A cleaning robot backs into its station and is emptied, refilled and charged through one panel, which fills a gap 141 mm wide between z 45.3 and z 80 in its rear wall (outside radius 162.7 at the top, 2.2 thick, 0.5 degree of draft). With x to the robot's left and y rearward from its centre, and z from the floor, the station's dust seal of about 24 mm presses at x 50, z 62, y 148; a bought water port (7 mm body, 9 mm flange) faces rearward at x -24, z 68, y 153.5; two 3 mm charging studs with 6.6 mm heads seat at x ±12, z 56, y 160.8; and three 6 mm infrared barrels look out at x -8, 0 and 8, z 72. Dust comes from the bin's wall at y 77 through a silicone flap cap of 23.2 mm bore, two screw posts stand at x -36 and 27, y 148, z 51.2, docking pushes with 8 N, and 30,000 are needed yearly.

All these ports sit in one moulding, so they can't shift against each other. ABS is ample for 8 N.

The mould opens along the ports, front to back. Only the ears' two screw holes run upright, across that opening, so a small slide from below must core each. The dust duct runs 69 mm forward and tapers at 0.8 degree, from a 22 mm bore at the seal to about 20 mm at the bin. Its inner end is just under 24 mm outside, so the flap cap stretches on and stays.

Dust and water ports lie about 7 mm deep in recesses that flare by 4 and 10 degrees and guide a seal that arrives off centre. The studs sit in shallow pockets and come level with the wall, where sprung contacts reach them.

The panel follows the robot's curve and draft. Two ears, 2 mm thick, rest on the posts and take small screws from above.

CAD program (build123d, mm):

```python
"""Port panel. The middle of the rear wall: dust duct and refill port in flared recesses, charging studs and the dock receiver."""

from functools import cache
from math import radians, tan
from build123d import *

ADD, CUT, KEEP = Mode.ADD, Mode.SUBTRACT, Mode.INTERSECT


def both(*spots):
    """Each spot and its mirror image across x = 0."""
    return [(side * x, *rest) for x, *rest in spots for side in (1, -1)]


DRAFT = 1
DEEP_DRAFT = 0.5
WALL = 2.2
SMALL_CLEAR = 2.4
PRESS, GLUE = 0.04, 0.06  # interference; play for adhesive
ROBOT_R = 165
REAR_R = 162.7
BELLY = 10
DECK_UNDER = 80
BIN_Y = (19, 77)
DUCT_END = BIN_Y[1] + 1.75
DUST_X, DUST_Z, DUST_FACE, DUCT_D = 50, 62, 148, 24
PANEL_SCREWS = [(-36, 148), (27, 148)]
PLATE_SEAT = 51.2
PORT_HALF, PORT_FOOT = 70, 45.5
REFILL = (-24, 68)
VALVE_FACE = 153.5
STUDS, STUD_FACE, RECEIVER, LENSES = both((12, 56)), 160.8, (0, 72), (-8, 0, 8)
FRONTAL = Plane.XZ


def pull(sketch, z0, z1, angle=DRAFT, mode=ADD, on=Plane.XY):
    """Extrudes a sketch from level z0 to z1; its sides lean in by the draft angle."""
    prisms = []
    for face in sketch.faces():
        prism = Solid.extrude(Pos(0, 0, z0) * face, (0, 0, z1 - z0))
        if angle:
            sides = [side for side in prism.faces() if abs(side.normal_at().Z) < 0.5]
            prism = prism.draft(sides, Plane((0, 0, z0), z_dir=(0, 0, z1 - z0)), angle)
        prisms.append(on.location * prism)
    add(prisms, mode=mode)


def blocks(spots, w, d, z0, z1, r=0, angle=DRAFT, mode=ADD, on=Plane.XY):
    """Rectangular pads or pockets, w x d at level z0, with corners of radius r."""
    with BuildSketch() as plan:
        with Locations(*spots):
            RectangleRounded(w, d, r) if r else Rectangle(w, d)
    pull(plan.sketch, z0, z1, angle, mode, on)


def block(box, z0, z1, r=0, angle=DRAFT, mode=ADD, on=Plane.XY):
    """One pad or pocket over box = (x0, x1, y0, y1)."""
    x0, x1, y0, y1 = box
    blocks([((x0 + x1) / 2, (y0 + y1) / 2)], x1 - x0, y1 - y0, z0, z1, r, angle, mode, on)


def lean(height, angle=DEEP_DRAFT):
    """How far a drafted wall leans over that height."""
    return height * tan(radians(angle))


def posts(spots, d, z0, z1, angle=DRAFT, mode=ADD, on=Plane.XY):
    """Round pads, d across at level z0."""
    with BuildSketch() as plan:
        with Locations(*spots):
            Circle(d / 2)
    pull(plan.sketch, z0, z1, angle, mode, on)


def holes(spots, d, z0, z1, angle=0, on=Plane.XY):
    posts(spots, d, z0, z1, angle, CUT, on)


def ears(spots, w, d, z0, z1, hole, on=Plane.XY):
    """Drafted fixing ears, d thick at the level of their screw hole."""
    blocks(spots, w, d + 2 * lean(abs(hole - z0)), z0, z1, 0, DEEP_DRAFT, on=on)


O = [(0, 0)]


@cache
def rear_wall_form():
    with BuildPart() as form:
        posts(O, 2 * REAR_R, DECK_UNDER, BELLY, DEEP_DRAFT)
    return form.part


def lenses(at):
    """Where a docking module's three barrels pass a wall."""
    return [(at[0] + x, at[1]) for x in LENSES]


dust, water, back = [(DUST_X, DUST_Z)], [REFILL], -ROBOT_R - 5
with BuildPart() as part:
    posts(O, 2 * REAR_R, DECK_UNDER, PORT_FOOT, DEEP_DRAFT)
    holes(O, 2 * (REAR_R - WALL), DECK_UNDER, PORT_FOOT, DEEP_DRAFT)
    block((-PORT_HALF, PORT_HALF, 120, 180), DECK_UNDER, PORT_FOOT, 0, 0, KEEP)
    posts(dust, DUCT_D + 7.2, -DUST_FACE + 2, back, -4, on=FRONTAL)
    posts(dust, DUCT_D + 1.8, -DUST_FACE + 2, -DUCT_END, 0.8, on=FRONTAL)
    posts(water, 13.4, -VALVE_FACE + 3.9, back, -10, on=FRONTAL)
    posts(STUDS, 11.4, back, -STUD_FACE + 2.9, on=FRONTAL)
    ears([(x, PLATE_SEAT + 1) for x, _ in PANEL_SCREWS], 8, 2, back, 4 - PANEL_SCREWS[0][1], -PANEL_SCREWS[0][1], FRONTAL)
    add(rear_wall_form(), mode=KEEP)
    holes(dust, DUCT_D + 4, -DUST_FACE, back, -4, FRONTAL)
    holes(dust, DUCT_D - 2, -DUST_FACE, -BIN_Y[1], 0.8, FRONTAL)
    holes(water, 10.4, -VALVE_FACE + 1, back, -10, FRONTAL)
    holes(water, 7 + GLUE, back, -VALVE_FACE + 5, on=FRONTAL)
    holes(STUDS, 9.4, back, -STUD_FACE, on=FRONTAL)
    holes(STUDS, 3 - PRESS, back, -STUD_FACE + 7, on=FRONTAL)
    holes(lenses(RECEIVER), 6 + GLUE, back, -STUD_FACE + 5, on=FRONTAL)
    holes(PANEL_SCREWS, SMALL_CLEAR, PLATE_SEAT - 1, PLATE_SEAT + 3)

result = part.part
```
